This part holds a plug-in rotor arm in the body of a spraying drone, where it sits for good in a nylon stub of 55.6 mm bore; three per aircraft make 900 a year. The stub's bore is only about 20 mm deep and then flares into the body; some 66 mm behind the joint face, a rib 1.4 mm thick or a little more carries the part in a saddle of the same bore. The stub has a hole for a 3 mm dowel on top, 16.5 mm behind that face. From the joint face inward, the arm's plug is 49.9 mm in diameter and 70 mm long, with end slots 16.5 mm long, one 4.1 mm wide at the bottom and one 5 mm wide 60 degrees counter-clockwise from it, seen from outside, while arms of the opposite spin have theirs at 120 degrees and must not enter; an O-ring of 1.5 mm cord seals the mouth, a latch takes M2.5 screws on top at 11 and 21.5 mm and pulls 69 N, and a connector 26 x 13 mm is screwed on behind with two M3, 38 mm apart on a level line. The rotor's proof load is 170 N across the arm, 429 mm outside the joint, outdoors and wet.

A round plug asks for a turned sleeve. I make it from 6061-T6, 75 mm long, with a bore of 50 mm for a sliding fit.

It is bonded on two bands, 22 and 23 mm long and 55.3 mm across, the front one in the stub and the rear one in the rib's saddle, which leave 0.15 mm for glue. Between them the outside drops to 52 mm to save weight. The proof load presses the front band with 170 × 495 / 55 = 1.5 kN, under 2 MPa on its projected area. The rear band presses the rib's edge with 170 × 440 / 55 = 1.4 kN, about 18 MPa on 1.4 x 55.3 mm, which glass-filled nylon bears even when wet. A 3 mm dowel hole on top sets its place in the shell.

Holes for two pressed 4 mm pins, 56 mm in, match the plug's slots; the pin at 60 degrees stops an arm of the other spin. The mouth has a seat 52.3 mm wide, which squeezes the O-ring to 1.2 mm. At the back, a 4 mm land with a 33 mm bore takes the connector's screws.

The part in FreeCAD (millimetres):

```python
"""Arm socket CCW. It lies along z: the joint face is at z = 0, inward is -z, and -x is the top of the arm."""

import math
import FreeCAD as App
import Part
from FreeCAD import Vector


def sin(angle):
    return math.sin(math.radians(angle))


def cos(angle):
    return math.cos(math.radians(angle))


LATCH_PIVOT = 4.5
SOCKET_L, SOCKET_D, SOCKET_WAIST_D, SOCKET_BORE, SOCKET_BANDS = 75, 55.3, 52, 50, (23, 22)
KEY_PIN_D = 4
KEY_PIN_X = 56
PIN_PRESS = 0.03
CODE_TURNS = {"CCW": 60, "CW": 120}  # a second pin stands so far round from the key, so that an arm fits only a socket of its own hand, and one way up
DOWEL_D = 3
SOCKET_DOWEL = (-16.5, 25.3)
LAND_BORE = 33
LAND_T = 4
CONTACT_PITCH = 38
SEAL_SEAT_D = 52.3
SEAL_SEAT_DEPTH = 2
LEAD_IN = 0.4
LATCH_BOLT_XS = (-6.5, -17)


def ring(count, radius, start=0):
    return [(radius * cos(start + 360 * k / count), radius * sin(start + 360 * k / count)) for k in range(count)]


CONTACT_BOLTS = ring(2, CONTACT_PITCH / 2, 90)


def turned(profile):
    """A solid of revolution about z from (radius, height) points."""
    points = [Vector(r, 0, z) for r, z in profile]
    face = Part.Face(Part.makePolygon(points + points[:1]))
    return face.revolve(Vector(0, 0, 0), Vector(0, 0, 1), 360)


SOCKET_OUTSIDE = [(SOCKET_D / 2 - LEAD_IN, 0), (SOCKET_D / 2, -LEAD_IN), (SOCKET_D / 2, -SOCKET_BANDS[1]), (SOCKET_WAIST_D / 2, -SOCKET_BANDS[1] - 4),
                  (SOCKET_WAIST_D / 2, SOCKET_BANDS[0] + 4 - SOCKET_L), (SOCKET_D / 2, SOCKET_BANDS[0] - SOCKET_L), (SOCKET_D / 2, -SOCKET_L)]
SOCKET_INSIDE = [(SEAL_SEAT_D / 2 + 0.3, 0), (SEAL_SEAT_D / 2, -0.4), (SEAL_SEAT_D / 2, -SEAL_SEAT_DEPTH), (SOCKET_BORE / 2 + LEAD_IN, -SEAL_SEAT_DEPTH), (SOCKET_BORE / 2, -SEAL_SEAT_DEPTH - LEAD_IN),
                 (SOCKET_BORE / 2, LAND_T - SOCKET_L), (LAND_BORE / 2, LAND_T - SOCKET_L), (LAND_BORE / 2, -SOCKET_L)]


def key_places(hand):
    """Point and direction of the key pin and the code pin, pointing out from the axis."""
    return [(Vector(0, 0, -KEY_PIN_X), Vector(cos(turn), sin(turn), 0)) for turn in (0, CODE_TURNS[hand])]


def on_top(z):
    """Point on the axis, and the direction to the top of the arm."""
    return Vector(0, 0, z), Vector(-1, 0, 0)


hand = "CCW"

socket = turned(SOCKET_OUTSIDE + SOCKET_INSIDE[::-1])
holes = [Part.makeCylinder((KEY_PIN_D - PIN_PRESS) / 2, SOCKET_D, point, direction) for point, direction in key_places(hand)]
holes.append(Part.makeCylinder((DOWEL_D - PIN_PRESS) / 2, SOCKET_D, *on_top(SOCKET_DOWEL[0])))
for x in LATCH_BOLT_XS:  # M2.5
    holes.append(Part.makeCylinder(1.25, SOCKET_D, *on_top(x - LATCH_PIVOT)))
for x, y in CONTACT_BOLTS:  # M3
    holes.append(Part.makeCylinder(1.5, LAND_T, Vector(x, y, -SOCKET_L)))
for hole in holes:
    socket = socket.cut(hole)

result = socket
Part.show(result)
```
